Hitting a post with a robot's guard pushes on the end plate of its deck frame, out beyond the frame's bearers. This part passes the push on to the nearest cross member. Datum: the cross member's lower outer edge, y toward the end plate, z up.

- Cross member: 30 x 30 x 2 square tube with corners of 4 radius, steel, lying from y = -30 to 0 and z = 0 to 30.
- End plate: 6 mm steel, inner face at y = 71, from z = -24 to 30.
- The frame is welded and coated as one.
- Load: 3.5 kN toward the cross member, acting at z = -37, so below both.
- Sensor leads pass close by and must not chafe.
- Wet, outdoors. 240 a year.

Because the push acts low, the part has to resist tilting as well as thrust. A plate on edge does both with little steel. I laser-cut it from 4 mm S235, 46 high.

The push passes 40 mm below the plate's middle: 3,500 x 40 = 140 N m. Over 1,411 mm³ that is 99 MPa, and the thrust adds 3,500 / 184 = 19 MPa. The sum, 118 MPa, is half of the steel's yield of 235 MPa.

- The top edge is at z = 26, where the tube's rounded corner begins, so the weld's upper end still lies on flat wall.
- A toe reaches 30 mm under the cross member, tapering from 20 deep to 8. It gives the weld a second face, at right angles to the first, so tilting doesn't peel the joint off the tube's 2 mm wall.
- Corners are rounded by 2, and the blank is tumbled before welding for the sake of the leads.

CAD program (OpenSCAD, mm):

```openscad
// Deck tie. Stands between the deck end and the last cross member, and reaches under that; the origin is on the member's lower outer edge.

$fn = 96;

DECK_HALF = 610;
CROSS = 30;
TUBE_R = 4;
CROSS_Y = [-518, -262, 262, 518];
DECK_END_T = 6;
TIE_H = 46;
TIE_T = 4;
TIE_TOE = 8;
FILLET_R = 2;

gap = DECK_HALF - DECK_END_T - CROSS_Y[len(CROSS_Y) - 1] - CROSS / 2;
low = CROSS - TUBE_R - TIE_H;

// Rounds the outer corners, then the inner ones
module rounded(r) {
    offset(r = -r) offset(delta = r)
        offset(r = r) offset(delta = -r)
            children();
}

module outline() {
    rounded(FILLET_R)
        polygon([
            [0, 0],
            [-CROSS, 0],
            [-CROSS, -TIE_TOE],
            [0, low],
            [gap, low],
            [gap, low + TIE_H],
            [0, low + TIE_H]
        ]);
}

module tie() {
    rotate([90, 0, 90])
        linear_extrude(height = TIE_T, center = true)
            outline();
}

tie();
```
